The barrel joins a sprung suction nozzle to the arm that lowers it. Heights are from the nozzle's tip. The arm is 20 mm high with its underside at 70 mm, and has a 10 mm bore and an M3 set screw at half its height. The nozzle's collar, 6.6 mm across, rests at 33 to 36 mm on a guide bush with an M8 thread, whose head comes up to 22 mm; the collar must be able to rise 2 mm, then stop. Above it stands a spring, 4.8 mm outside and 20 mm long when fitted. An M5 push-in fitting brings the vacuum from above. Pressing gives 4 N, and a fault up to 18 N. Barrels stand at 20 mm pitch; 800 a year.

Everything inside lies on one axis, so this is a turned part, drilled in steps from below: M8 for the bush, 6.8 mm for the collar, 5.2 mm for the spring, then 3.5 mm for the air. The step from 6.8 to 5.2 mm stops the collar after 2 mm, and the next one is the spring's seat.

Outside it is 12 mm, which leaves 2 mm of wall around the M8 thread. Above, it drops to just under 10 mm to enter the arm. The shoulder between them bears on the arm's underside: it sets the tip's height and takes the press, so the set screw only keeps the barrel from falling or turning.

The top stands 5 mm out of the arm, with the M5 thread for the fitting. 6061-T6 keeps the moving weight low; black anodising protects it.

The part in build123d (millimetres):

```python
"""Nozzle barrel."""

import math
from functools import cache
from build123d import *

UP = (0, 0, 1)
DOWN = (0, 0, -1)
PITCH = {3: 0.5, 4: 0.7, 5: 0.8, 6: 1, 8: 1.25, 16: 2}
TAP_DRILL = {3: 2.5, 4: 3.3, 5: 4.2, 6: 5, 8: 6.8, 16: 14}
LEAD_IN = 0.5
REGISTER_PLAY = 0.03
TIP_TRAVEL = 2
SLIDE_Z = (54, 137)
ARM_H = 20
ARM_Z = SLIDE_Z[0] + ARM_H / 2
BARREL_D = 12
BARREL_L = 73
BARREL_Z = 6
BARREL_SEAT_D = 10  # in the arm, above the barrel's shoulder
GLAND_L = 11
COLLAR_T = 3
TIP_SPRING = dict(wire=0.5, outer=4.8, active_coils=16, free_length=27.5, fitted_length=20)  # 3.2 N, against 1 N of vacuum on the nozzle
CUT = Mode.SUBTRACT
ON_END = (Align.CENTER, Align.CENTER, Align.MIN)


def facing(point, way):
    return Plane(origin=point, z_dir=way).location


def outline(plane, corners):
    """A sketch through corners (u, v) or (u, v, radius)."""
    if sum(a[0] * b[1] - a[1] * b[0] for a, b in zip(corners, [*corners[1:], corners[0]])) < 0:
        corners = corners[::-1]
    with BuildSketch(plane) as sketch:
        Polygon(*[c[:2] for c in corners], align=None)
        for radius in {c[2] for c in corners if len(c) > 2 and c[2]}:
            fillet([v for v in sketch.vertices() if any(c[2:] == (radius,) and math.dist(c[:2], (v.X, v.Y)) < 1e-6 for c in corners)], radius)
    return sketch.sketch


def turned(corners, mode=Mode.ADD):
    """A profile (radius, z) revolved about z."""
    revolve(outline(Plane.XZ, corners).faces(), Axis.Z, mode=mode)


def pegs(d, points, way, length, mode=Mode.ADD):
    with Locations(*[facing(p, way) for p in points]):
        Cylinder(d / 2, length, align=ON_END, mode=mode)


def drill(d, points, way, depth):
    pegs(d, points, way, depth, CUT)


def tap(m, points, way, depth):
    """Blind threads; the tap drill goes on for three pitches."""
    drill(m, points, way, depth)
    drill(TAP_DRILL[m], points, way, depth + 3 * PITCH[m])


BARREL_STEP = GLAND_L + COLLAR_T + TIP_TRAVEL  # where the nozzle's collar stops
BARREL_SPRING_SEAT = GLAND_L + COLLAR_T + TIP_SPRING["fitted_length"]
BARREL_R, BARREL_BORE, SPRING_BORE, FITTING_M, FITTING_DEPTH = BARREL_D / 2, 3.5, 5.2, 5, 6
BARREL_SEAT_R, BARREL_SHOULDER = (BARREL_SEAT_D - REGISTER_PLAY) / 2, ARM_Z - ARM_H / 2 - BARREL_Z  # the shoulder sets the tip's height and takes the press
BARREL_TOP = [(BARREL_SEAT_R - LEAD_IN, BARREL_L), (BARREL_SEAT_R, BARREL_L - LEAD_IN), (BARREL_SEAT_R, BARREL_SHOULDER), (BARREL_R, BARREL_SHOULDER)]
GLAND_M = 8
GLAND_RELIEF = 2


@cache
def make_nozzle_barrel():
    """Origin in its lower end, 22 above the nozzle's tip."""
    r = BARREL_R
    with BuildPart() as barrel:
        turned([(0, BARREL_L), *BARREL_TOP, (r, LEAD_IN), (r - LEAD_IN, 0), (0, 0)])
        drill(GLAND_M, [(0, 0, 0)], UP, GLAND_L + GLAND_RELIEF)
        drill(TAP_DRILL[GLAND_M], [(0, 0, 0)], UP, BARREL_STEP)
        drill(SPRING_BORE, [(0, 0, 0)], UP, BARREL_SPRING_SEAT)
        drill(BARREL_BORE, [(0, 0, 0)], UP, BARREL_L)
        tap(FITTING_M, [(0, 0, BARREL_L)], DOWN, FITTING_DEPTH)
    return barrel.part


result = make_nozzle_barrel()
```
